Power for a helicopter's tail rotor travels about 3 m through the boom. This shaft carries it between two flexible couplings. Datum: the front coupling's pin.

- Both hubs have a 20 mm bore and a 6 mm cross pin. The pins are 2,955.6 mm apart.
- Each hub's bore runs 20 mm past its pin; leave 3 mm free at its end.
- The front pin can only be driven in level, the rear one only vertically.
- Three rubber-sleeved bearings for a 20 mm shaft stand at 845, 1,625 and 2,405 mm. The front flexible element is 22 mm ahead of the datum.
- 2,520 rpm, 17 N·m. The first whirling speed must lie at least 1.4 times higher.
- The shaft is drawn out rearward for service.
- Yearly need: 20.

Whirling decides this shaft, not torque. A 20 × 2 mm steel tube over the longest span, 867 mm from the front element to the first bearing, whirls near 4,150 rpm. That is 1.6 times the running speed. The sum takes the bearings as rigid. Their rubber sleeves lower the figure, and it may fall by only 15%, to 3,530 rpm, before the margin of 1.4 is lost. A run-up on the ground can't show this, as it ends at 2,520 rpm. Before flight, a tap test on the bench, with the shaft in its three sleeved bearings and both couplings, must give a first bending frequency of at least 59 Hz.

Torque is a light load: 17 N·m gives 18 MPa of shear in the tube. Each pin bears on the walls with about 940 N a side, or 79 MPa over 6 × 2 mm. Plain S235 tube is enough, and stock precision tube has the nominal diameter that hubs and bearings want. It may be 0.08 mm over, though, and would then not enter the hubs' 20 mm bores. Both ends are therefore eased to 19.98 mm for 30 mm, 1 mm more than goes into a hub, and left unpainted.

It is sawn to 2,989.6 mm, which puts each end 17 mm past its pin and leaves the 3 mm asked for. The two 6 mm holes are drilled in a jig, the front one level and the rear one vertical, a quarter turn apart. There are no collars, and the eased ends are thinner than the rest, so the tube draws out through all three bearings.

The part in build123d (millimetres):

```python
"""Tail shaft. z runs rearward from the boom's front end, which lies 64.8 behind the front pin; x points down."""

from types import SimpleNamespace
from build123d import *

TAIL_Y = 3565
COUNTER_Y = 326
FRAME_HALF = 55
LEAD_IN = 0.5


def at(origin, z=(0, 0, 1), x=None):
    return Location(Plane(origin, x_dir=x, z_dir=z))


def stepped(start, outside, inside=None, lead=LEAD_IN):
    """The half section of a round piece. From z = start, each (d, z) is a diameter that runs to that height; outer corners get a lead-in."""
    def run(rows):
        return [Vector(d / 2, 0, z) for (d, end), begin in zip(rows, [start] + [z for _, z in rows]) for z in (begin, end)]
    corners, points = run(outside) + run(inside or [(0, outside[-1][1])])[::-1], []
    for a, p, b in zip(corners[-1:] + corners, corners, corners[1:] + corners[:1]):
        broken = p.X > 0 and (p - a).cross(b - p).Y < 0 and min((p - a).length, (b - p).length) > 2.2 * lead > 0
        points += [p + (a - p).normalized() * lead, p + (b - p).normalized() * lead] if broken else [p]
    return Face(Wire.make_polygon(points))


def cross_hole(d, z, along=(1, 0, 0), length=200):
    with Locations(at((0, 0, z), along)):
        Cylinder(d / 2, length, mode=Mode.SUBTRACT)


WASHER = 1.6
BEARINGS = {6004: (20, 42, 12), 6205: (25, 52, 15), 6306: (30, 72, 19), 6806: (30, 42, 7), 6010: (50, 80, 16), 6210: (50, 90, 20), 6820: (100, 125, 13)}
FLEX = 1
SMALL_COUPLING = SimpleNamespace(name="Small", bore=20, outside=64, flange=8, boss=32, long=32, circle=47, screw=6, length=10, pin=6, pin_at=20)
HUB_FACE, END_PLAY = FLEX / 2 + WASHER, 3
SEAL_ROOM = 9
SPLITTER = SimpleNamespace(name="Splitter", module=3, bearing=6205, seal=40, half=48, wide=FRAME_HALF, bore=68, mount=51, hub=40, pin=6, pin_at=43, flange=7, screw=6, length=16, spot=29,
                           vent=at((0, -48, 28), (0, -1, 0)))
TAIL_BOX = SimpleNamespace(name="Tail", module=2.5, bearing=6004, seal=35, half=40, wide=40, bore=57, mount=42, hub=33, pin=5, pin_at=35.5, flange=6, screw=5, length=14, spot=24,
                           vent=at((40, 0, 15), (1, 0, 0)))


def cap_end(box, bearings):
    return box.mount + bearings * BEARINGS[box.bearing][2] + SEAL_ROOM


def coupling_at(box, bearings, coupling):
    """From the gearbox's centre to the flex plate."""
    return cap_end(box, bearings) + END_PLAY + coupling.long + HUB_FACE


SHAFT_END = HUB_FACE + END_PLAY
FRONT_COUPLING_Y = COUNTER_Y + coupling_at(SPLITTER, 2, SMALL_COUPLING)
BOOM_Y = 540
REAR_COUPLING_Y = TAIL_Y - coupling_at(TAIL_BOX, 2, SMALL_COUPLING)
TAIL_SHAFT = FRONT_COUPLING_Y + SHAFT_END - BOOM_Y, REAR_COUPLING_Y - SHAFT_END - BOOM_Y
EASED = SMALL_COUPLING.long - END_PLAY + 1  # length of each end that is eased to enter its hub, as stock tube may be over size

with BuildPart() as shaft:
    revolve(stepped(TAIL_SHAFT[0], [(19.98, TAIL_SHAFT[0] + EASED), (20, TAIL_SHAFT[1] - EASED), (19.98, TAIL_SHAFT[1])], [(16, TAIL_SHAFT[1])], 0), Axis.Z)
    cross_hole(SMALL_COUPLING.pin, TAIL_SHAFT[0] + SMALL_COUPLING.pin_at - END_PLAY, (0, 1, 0))
    cross_hole(SMALL_COUPLING.pin, TAIL_SHAFT[1] - SMALL_COUPLING.pin_at + END_PLAY)

result = shaft.part
```
